One is needed on each side of a robot's base, to tie the plastic deck to the upright steel wall beneath it. The deck's inner face arches lengthwise with a radius of about 1,096 mm and falls 5% outward from the wall. In the 3 mm wall there is a 5.5 mm hole, 13 mm below that face, and a screwdriver reaches it only from the wall's inner side. The deck is painted 4 mm ABS and must show no fastener. A blow on the deck puts up to 100 N on the joint, up or down. The cover comes off for service, so the joint must open and close many times. 100 a year.

No screw may show, so the block is bonded under the deck and the screw enters it sideways through the wall. Sintered PA12 suits 100 a year, and lets the top follow the deck's arch and fall exactly, which keeps the glue line even. The block is 40 mm long and 36 mm wide. Over those 1,440 mm², 100 N is only 0.07 MPa in the adhesive.

Nylon threads would wear out with repeated service, so a 6 mm hole, 11 mm deep, takes a brass M5 insert. The block reaches 9 mm below the screw, where it bears on the wall. A load of 100 N at the block's middle, 20 mm out, then pulls on the screw with 100 × 20 / 9 = 220 N. The block is the same on both sides of its screw, so one shape serves left and right.

The model, in build123d:

```python
"""Deck block. Holds the front of a side cover's deck to the wall. Its origin is on its screw."""

import functools
import math
from build123d import *

LEFT = (-1, 0, 0)
UP = (0, 0, 1)
BOTH = (1, -1)
SHEET = 3  # chassis and brackets; in all sheet the inner bend radius is one thickness
INSERT_HOLE = {3: (4, 5.5), 5: (6, 11)}
BASE_X, BASE_REAR, BASE_FRONT, BASE_WIDEST = 272, 288, 302, 50  # half width, the two ends, y of the widest place
BASE_BOW, BASE_CORNER, BASE_WALL = 1900, 85, 4
SKIRT_Z = 31
BASE_SIDE = [(SKIRT_Z - 3, 21), (105, 0), (370, 11)]  # height, and how far the side stands in there
DECK_TOP, DECK_CREST, DECK_RADIUS, DECK_FALL, DECK_EDGE = 349, -172, 1100, 0.05, 26
DECK_BLOCK, DECK_BLOCK_ANGLES = (40, 36, 13), (0, 17.5)  # length, width, its screw under the deck; places on the arch
WALL_X = 91
WALL_OUT = WALL_X + SHEET


def slab(x0, x1, y0, y1, z0, z1):
    """A block between these bounds."""
    return Solid.make_box(x1 - x0, y1 - y0, z1 - z0, Plane((x0, y0, z0)))


def deck_height(y, x=0):
    """The deck arches down toward the front and falls to both sides."""
    return DECK_TOP - DECK_RADIUS + math.sqrt(DECK_RADIUS ** 2 - (y - DECK_CREST) ** 2) - DECK_FALL * abs(x)


def base_plan(inset):
    """Four bowed sides with round corners."""
    with BuildSketch(mode=Mode.PRIVATE) as plan:
        Rectangle(4 * BASE_X, 4 * BASE_FRONT)
        for turn, reach, along in ((0, BASE_X, BASE_WIDEST), (90, BASE_REAR, 0), (180, BASE_X, -BASE_WIDEST), (270, BASE_FRONT, 0)):
            with Locations(Rot(0, 0, turn) * Pos(BASE_BOW - reach, along)):
                Circle(BASE_BOW - inset, mode=Mode.INTERSECT)
        fillet(plan.vertices(), BASE_CORNER - inset)
    return plan.sketch.face()


@functools.cache
def base_body(inset=0):
    """The base as one solid, or the room that lies inset under its skin."""
    (z0, d0), (z1, d1), (z2, d2) = BASE_SIDE
    edge, core = BASE_X - inset, 40
    with BuildPart(mode=Mode.PRIVATE) as part:
        with BuildSketch(Plane.XZ, mode=Mode.PRIVATE) as side:
            with BuildLine():
                lean = Line((edge - d2, z2), (edge - d1, z1))
                tuck = TangentArc(lean @ 1, (edge - d0 - inset * 0.15, z0 - inset * 0.1), tangent=lean % 1)
                Polyline(tuck @ 1, (BASE_X - core, (tuck @ 1).Y), (BASE_X - core, z2), lean @ 0)
            make_face()
        plan = base_plan(core)
        extrude(plan.moved(Pos(0, 0, z0 - inset * 0.1)), amount=z2 - z0 + inset * 0.1, dir=(0, 0, 1))
        for arc in plan.edges():
            a, b = arc @ 0 - arc.arc_center, arc @ 1 - arc.arc_center
            a = a if a.cross(b).Z > 0 else b
            place = Pos(arc.arc_center + a) * Rot(0, 0, math.degrees(math.atan2(a.Y, a.X))) * Pos(core - BASE_X, 0)
            revolve(side.sketch.face().moved(place), Axis(arc.arc_center, (0, 0, 1)), math.degrees(arc.length / arc.radius))
        split(bisect_by=Plane.YZ)
        with BuildSketch(Plane.YZ.offset(-10), mode=Mode.PRIVATE) as sky:
            with BuildLine():
                crown = CenterArc((DECK_CREST, DECK_TOP - DECK_RADIUS + 10 * DECK_FALL), DECK_RADIUS - inset, 60, 40)
                Polyline(crown @ 1, (-400, 450), (400, 450), crown @ 0)
            make_face()
        extrude(sky.sketch, amount=320, dir=(1, 0, -DECK_FALL), mode=Mode.SUBTRACT)
        deck = max((f for f in part.faces() if f.normal_at().Z > 0.8), key=lambda f: f.area)
        fillet([e for e in deck.edges() if e.center().X > 1], DECK_EDGE - inset)
        mirror(about=Plane.YZ)
    return part.part.solid()


def seat(at, way):
    """A place whose z points along way."""
    return Location(Plane(at, z_dir=way))


def drill(d, depth, points, way=UP):
    """Flat-bottomed holes into a face that looks along way."""
    with Locations(*[seat(at, way) for at in points]):
        Cylinder(d / 2, depth, align=(Align.CENTER, Align.CENTER, Align.MAX), mode=Mode.SUBTRACT)


def deck_block(start):
    length, width, depth = DECK_BLOCK
    return slab(start, length, -width / 2, width / 2, -9, 2 * depth) & base_body(BASE_WALL + 0.1).moved(PEG_BLOCKS[0].inverse())


PEG_BLOCKS, DECK_BLOCKS = ([Pos(s * WALL_OUT, DECK_CREST, deck_height(DECK_CREST, WALL_OUT) - DECK_RADIUS) * Rot(-angle, 0, 0)
                            * Pos(0, 0, DECK_RADIUS - BASE_WALL - DECK_BLOCK[2]) * Rot(0, 0, 90 - 90 * s) for s in BOTH] for angle in DECK_BLOCK_ANGLES)

with BuildPart() as part:
    add(deck_block(0))
    drill(*INSERT_HOLE[5], [(0, 0, 0)], LEFT)

result = part.part
```
